Two shell halves of a drone's body meet in a flat joint, and this piece seals the stretch across the nose or tail against dust and spray mist. Measured from the body's middle, the outer edge of both rims runs through (0,177), (19,177), (37,174), (54,165) and (70,156), mirrored about x = 0; the walls are 2.5 mm thick and stand 1.3 mm apart when screwed together. At each end it must meet a round rubber seal 48.4 mm across, whose axis runs out from the middle at 60° or 120°. The canopy is taken off for service, and 800 pieces are needed a year.

The joint is flat and lightly screwed, so a soft foam strip suits it: it closes without bending the shells between their screws. I die-cut it from 2 mm sheet of closed-cell EPDM, as open cells would let water through. It is glued to the lower shell's rim only, so that it stays in place when the canopy comes off. In the 1.3 mm gap it is squeezed by 35%.

Its outer edge follows the rim. It is 4 mm wide, which covers the 2.5 mm wall and leaves some foam inside it if the strip is laid slightly off line.

The two ends are cut parallel to the arms, 24.2 mm from each arm's centre line. That is the radius of the round seals, so the foam butts against them at the joint plane.

CAD program (FreeCAD, mm):

```python
"""End gasket."""

import math
import FreeCAD as App
import Part
from FreeCAD import Vector

ARMS = 6
SHELL = [
    (0, -177, 0, -176, 6, 0, -72), (19, -177, 19, -176, 6, 11, -71), (37, -174, 35, -173, 8, 22, -68),
    (54, -165, 51, -161, 24, 33, -64), (70, -156, 67, -151, 34, 43, -58), (87, -146, 84, -141, 38, 52, -52),
    (104, -136, 101, -131, 37, 60, -46), (121, -126, 118, -122, 30, 66, -40), (134, -113, 130, -110, 24, 72, -34),
    (137, -92, 129, -88, 27, 77, -28), (132, -62, 120, -58, 39, 82, -21), (126, -32, 112, -28, 50, 86, -11),
    (125, 0, 110, 0, 54, 89, 3), (126, 32, 113, 32, 52, 92, 26), (132, 62, 123, 62, 46, 94, 50),
    (137, 92, 130, 88, 38, 93, 70), (134, 113, 128, 108, 34, 87, 85), (121, 126, 116, 121, 36, 79, 95),
    (104, 136, 100, 130, 39, 69, 104), (87, 146, 83, 140, 40, 58, 111), (70, 156, 66, 150, 39, 47, 117),
    (54, 165, 51, 159, 36, 36, 121), (37, 174, 35, 168, 32, 24, 124), (19, 177, 18, 172, 30, 12, 126),
    (0, 177, 0, 172, 30, 0, 126)]
GASKET_T = 2
GASKET_W = 4
BOOT_HOLE = 48


def polar(r, angle):
    return r * math.cos(math.radians(angle)), r * math.sin(math.radians(angle))


def loop(half, inset=0.0):
    """A closed curve through the right half's points and their mirror images."""
    points = [Vector(*p) for p in half] + [Vector(-x, y, z) for x, y, z in half[-2:0:-1]]
    ways = [points[(k + 1) % len(points)] - points[k - 1] for k in range(len(points))]
    moved = [p + Vector(-w.y, w.x, 0).normalize() * inset for p, w in zip(points, ways)]
    curve = Part.BSplineCurve()
    curve.interpolate(Points=moved, PeriodicFlag=True, Parameters=list(range(len(moved) + 1)))
    return Part.Wire([curve.toShape()])


def rim(z, inset=0.0):
    return loop([(r[0], r[1], z) for r in SHELL], inset)


toward = 90

up = Vector(0, 0, GASKET_T)
ring = Part.Face(rim(0)).extrude(up).cut(Part.Face(rim(0, GASKET_W)).extrude(up))

width = BOOT_HOLE + 0.4
boot = Part.makeBox(120, width, 3 * GASKET_T, Vector(150 - 120 / 2, -width / 2, -GASKET_T))
for k in range(ARMS):
    ring = ring.cut(boot.rotated(Vector(0, 0, 0), Vector(0, 0, 1), k * 360 / ARMS))

end = Part.Vertex(*polar(200, toward), 0)
result = min(ring.Solids, key=lambda s: s.distToShape(end)[0])
Part.show(result)
```
